Plumbers squeeze this soft covering with up to 350 N, often in wet gloves, when they close a pipe-ring crimper. It covers a polypropylene grip core and must not creep or peel. Measured from the grip's outer end, the covered length is 129 mm on the palm side and 111 mm on the finger side, where it meets a bare collar 25 mm thick. Under it the core is about 22 mm thick. Six windows, each 4.8 mm long, open through the core's finger side to a steel shank, whose barbs stand 0.7 mm into them and need something to bite. A hand up to 100 mm wide must fit. We need 40,000 a year.

I mould a thermoplastic elastomer straight over the core. It flows into the six windows, so the skin is keyed against creeping along the core and the steel barbs sink into it. The windows have no undercut, so only the melt bond stops the skin peeling: the elastomer must be a styrenic grade (SEBS) made to bond to polypropylene.

The skin is 1.5 mm thick on the flat and finger sides and brings the grip to 25 mm, level with the collar. Toward the palm it is 3.2 mm, where the hand presses hardest.

For wet gloves the palm side has a honeycomb panel. Its cells have a 3.25 mm pitch with 0.6 mm grooves between them, inside a 1.2 mm border groove. All grooves are 0.7 mm deep, which leaves 0.8 mm of skin where it is thinnest, and they are cut in the opening direction of the mould so that it draws.

The edge ends at a groove along the collar, 1 mm wide on the finger side and about 0.5 mm where the seam runs steepest, which gives the steel a clean line to shut on. The outer end is rounded.

The part in FreeCAD (millimetres):

```python
"""Grip skin. Its outer end is at y = -301 and the collar lies toward +Y; the fingers are at low x, the palm at high x, and z = 0 is the middle of the thickness."""

import FreeCAD as App
import Part
from FreeCAD import Vector
from math import cos, radians, sin, sqrt, tan

PLAY = 0.03  # faces centred no higher than this lie on the middle plane and are left out of the shell
JAW_T = 14
SHEET, BEND_R, INSIDE = 2.5, 3.75, 10  # the shank is a steel channel: its sheet, inner bend radius and room between the walls
WALL_Z = INSIDE / 2 + SHEET
SPINE_X = 40.5
SHANK_END, SHANK_X, SHANK_TAPER = -287, 33.75, 4.2  # the steel runs on under the whole hand
BARBS = (-202, -214, -226)
BARB_L = 4
PALM = [(-168, 20, 45.5, 12.5), (-189, 22, 47.5, 12.5), (-215, 24, 48, 12.5), (-241.5, 26, 48, 12.5), (-268, 28.5, 48, 12.5), (-291, 31, 48, 12)]
GRIP_END, GRIP_DRAFT, DOME = -301, 2, (0, 18, 36, 54, 72)
SEAM = [(52.5, -167.5), (37.5, -178), (31, -190), (16, -190)]
PANEL = [(52.5, -185), (44.5, -189.5), (38, -199.5), (38.5, -242.5), (39.5, -283.5), (43.5, -290), (52.5, -290)]
SEAM_W, SEAM_DRAFT, BORDER_W, CELL, CELL_GAP, TEXTURE = 1, 1, 1.2, 3.25, 0.6, 0.7
WRAP_X, WRAP_R, COLUMNS, ROWS = 35.5, 12, 5, 32
SKIN, SKIN_PALM = 1.5, 3.2
SOCKET_DRAFT = 0.5
WINDOW_Z, WINDOW_PLAY = INSIDE / 2 - 0.5, 0.4  # of the core's windows for the barbs
GUARD_END = -162


def shank_edge(y):
    return SHANK_X - (y - SHANK_END) * tan(radians(SHANK_TAPER))


def outline(points, z=0):
    return Part.makePolygon([Vector(x, y, z) for x, y in [*points, points[0]]])


def half_section(y, inner, outer, high):
    """Upper half of the grip's section: square-shouldered toward the fingers, round toward the palm."""
    w, lean = outer - inner, high * tan(radians(GRIP_DRAFT))

    def bezier(*points):
        curve = Part.BezierCurve()
        curve.setPoles([Vector(x, y, z) for x, z in points])
        return curve.toShape()

    return Part.Wire([
        bezier((inner, 0), (inner + lean, 0.9 * high), (inner + lean + 0.03 * w, high), (inner + 0.35 * w, high)),
        Part.makeLine(Vector(inner + 0.35 * w, y, high), Vector(outer - 0.5 * w, y, high)),
        bezier((outer - 0.5 * w, high), (outer - 0.2 * w, high), (outer - lean, 0.6 * high), (outer, 0)),
        Part.makeLine(Vector(outer, y, 0), Vector(inner, y, 0)),
    ])


def half_hull(under=0, under_palm=0):
    """Upper half of the grip below the collar, with its round end, so far under the outer face."""
    rows = [(y, a + under, b - under_palm, h - under) for y, a, b, h in PALM]
    y, a, b, h = rows[-1]
    middle, half, reach = (a + b) / 2, (b - a) / 2, (GRIP_END + under - y) / sin(radians(DOME[-1]))
    dome = [(y + reach * sin(t), middle - half * cos(t), middle + half * cos(t), h * cos(t)) for t in map(radians, DOME)]
    palm_part = Part.makeLoft([half_section(*row) for row in rows], True, False, False, 8)
    end_part = Part.makeLoft([half_section(*row) for row in dome], True, False, False, 8)
    return palm_part.fuse(end_part)


def skin_side():
    """All beyond the seam, with draft for the collar's end."""
    end_y = GRIP_END - 1
    corners = [*SEAM, (SEAM[-1][0], end_y), (SEAM[0][0], end_y)]
    sections = []
    for z in (JAW_T - 1, -1):
        inset = (JAW_T - z) * tan(radians(SEAM_DRAFT))  # none at z = JAW_T
        sections.append(outline(corners, z).makeOffset2D(-inset))
    return Part.makeLoft(sections, True, True)


def half_stem():
    """Upper half of the core under the skin, with a window for each barb. The skin fills the windows, and the barbs sink into it."""
    stem = half_hull(SKIN, SKIN_PALM)
    width, spread = BARB_L + 2 * WINDOW_PLAY, 2 * INSIDE * tan(radians(SEAM_DRAFT))
    for y in BARBS:
        x = shank_edge(y - BARB_L) + WINDOW_PLAY - INSIDE / 2
        sections = []
        for z, more in ((WINDOW_Z, 0), (WINDOW_Z + INSIDE, spread)):
            dx, dy = (INSIDE + more) / 2, (width + more) / 2
            middle = y - BARB_L / 2
            sections.append(outline([(x - dx, middle - dy), (x + dx, middle - dy), (x + dx, middle + dy), (x - dx, middle + dy)], z))
        stem = stem.cut(Part.makeLoft(sections, True, True))
    return stem


def socket():
    """The room for the shank."""
    def shank(y):
        inner, high = shank_edge(y), WALL_Z + (y - SHANK_END) * tan(radians(SOCKET_DRAFT))
        r = BEND_R + SHEET
        k = r * (1 - cos(radians(45)))
        a, b = Vector(inner, y, -high), Vector(SPINE_X - r, y, -high)
        c, d = Vector(SPINE_X, y, r - high), Vector(SPINE_X, y, high - r)
        e, f = Vector(SPINE_X - r, y, high), Vector(inner, y, high)
        return Part.Wire([
            Part.makeLine(a, b),
            Part.Arc(b, Vector(SPINE_X - k, y, k - high), c).toShape(),
            Part.makeLine(c, d),
            Part.Arc(d, Vector(SPINE_X - k, y, high - k), e).toShape(),
            Part.makeLine(e, f),
            Part.makeLine(f, a),
        ])

    return Part.makeLoft([shank(GUARD_END), shank(SHANK_END)], True, True)


def plan(points):
    return Part.Face(outline(points))


def grooves():
    """The plan of the skin's grooves: along the seam, round the panel and between its cells, which wrap toward the palm."""
    step = CELL * sqrt(3) / 2
    wrap = lambda u: WRAP_X + WRAP_R * sin(u / WRAP_R) if u < step * COLUMNS + CELL / 4 else PANEL[0][0]
    r = (CELL - CELL_GAP) / sqrt(3)
    corners = [(r * cos(radians(60 * k)), r * sin(radians(60 * k))) for k in range(6)]
    centres = [(step * (i + 1), PANEL[1][1] - CELL * (j + i % 2 / 2)) for i in range(COLUMNS) for j in range(ROWS)]
    cells = [plan([(wrap(x + u), y + v) for u, v in corners]) for x, y in centres]
    field = Part.Face(outline(PANEL).makeOffset2D(-BORDER_W, 2))
    cells = [f for cell in cells for f in cell.common(field).Faces if f.Area > 1]
    seam = plan([(x, y + SEAM_W) for x, y in SEAM] + [(x, y - SEAM_W) for x, y in reversed(SEAM)])
    return plan(PANEL).cut(cells).Faces + [seam]


def half_skin():
    """Upper half of the skin's outside."""
    texture = Part.makeCompound([f.extrude(Vector(0, 0, 2 * JAW_T)) for f in grooves()])
    texture = texture.translated(Vector(0, 0, -1)).cut(half_hull(TEXTURE, TEXTURE))
    return half_hull().common(skin_side()).cut(texture)


half = half_skin().cut(half_stem()).cut(socket())
faces = [f for f in half.Faces if f.CenterOfMass.z > PLAY]

shell = Part.makeCompound(faces + [f.mirror(Vector(0, 0, 0), Vector(0, 0, 1)) for f in faces])
shell.sewShape()
result = Part.makeSolid(shell.Shells[0])
Part.show(result)
```
